Four cables pass through the hollow reducer that rolls a robot's forearm. A sleeve must keep them off the fast-turning parts and keep the gear grease off them.

Positions are from the reducer's output face, forward positive:

- The output's bore is 32.1 mm, from −16 to 0. Behind it the reducer's input spins at up to 1,850 rpm, with a 36 mm bore.
- A lip seal for a 32 mm shaft stands in the housing from −99.5 to −92.5. The front face of a cable grommet is at −118.
- The forearm's plate seats on the output face. It has a recess 44.2 mm in diameter and 3 deep, then a 32 mm hole.
- The plate must seat on the reducer alone, not on the sleeve.
- The sleeve turns with the forearm, at up to 37 rpm, and no grease may pass forward.
- The cables need 22 mm.
- 400 a year.

The sleeve is a 32 mm tube with a 26 mm bore, from −106 to +3. This gives the cables 4 mm to spare, leaves 2 mm to the spinning input, and makes the tube itself the track for the lip seal. The rear end tapers to 29 mm over 4 mm, so that it enters the seal without cutting the lip.

The front end must seal but not carry. A 44 mm flange lies in the plate's recess, and a 39 mm step behind it stops 0.2 mm short of the reducer. Round the step goes a 2 mm O-ring in a gap of 1.5. It seals the grease room and presses the flange against the plate, which turns the sleeve by friction. No screws are needed.

C45 is turned from bar and bored from both ends. The seal track is induction hardened and ground, since the lip rubs there for years.

CAD program (FreeCAD, mm):

```python
"""Cable sleeve: z runs forward from the elbow's axis, and the reducer's output face is at z = 184 (J4_OUTPUT)."""

import FreeCAD as App
import Part
from FreeCAD import Vector

LEAD = 0.5

J4_MOTOR_SEAT = 80
J4_OUTPUT = 184
SLEEVE_SEAL = (32, 42, 7)
SLEEVE_FLANGE = (44, 3)
SLEEVE_STEP_D, SLEEVE_PLAY, SLEEVE_GLAND = 39, 0.2, 1.5  # the step, its gap to the reducer, and the height left for the 2 mm O-ring
SLEEVE_STEP, SLEEVE_RIM = J4_OUTPUT + SLEEVE_PLAY, J4_OUTPUT + SLEEVE_GLAND

start, end = J4_MOTOR_SEAT - 2, J4_OUTPUT + SLEEVE_FLANGE[1]
rise, run = 1.5, 4  # the lead-in for a lip seal
seal_r, step_r, flange_r, bore_r = SLEEVE_SEAL[0] / 2, SLEEVE_STEP_D / 2, SLEEVE_FLANGE[0] / 2, 26 / 2

# Corners (r, z) up the outside and back down the bore, each standing edge broken
corners = [
    (seal_r - rise, start),
    (seal_r, start + run),
    (seal_r, SLEEVE_STEP),
    (step_r - LEAD, SLEEVE_STEP),
    (step_r, SLEEVE_STEP + LEAD),
    (step_r, SLEEVE_RIM),
    (flange_r - LEAD, SLEEVE_RIM),
    (flange_r, SLEEVE_RIM + LEAD),
    (flange_r, end - LEAD),
    (flange_r - LEAD, end),
    (bore_r + LEAD, end),
    (bore_r, end - LEAD),
    (bore_r, start + LEAD),
    (bore_r + LEAD, start),
]
points = [Vector(r, 0, z) for r, z in corners]
profile = Part.Face(Part.makePolygon(points + points[:1]))

result = profile.revolve(Vector(0, 0, 0), Vector(0, 0, 1), 360)
Part.show(result)
```
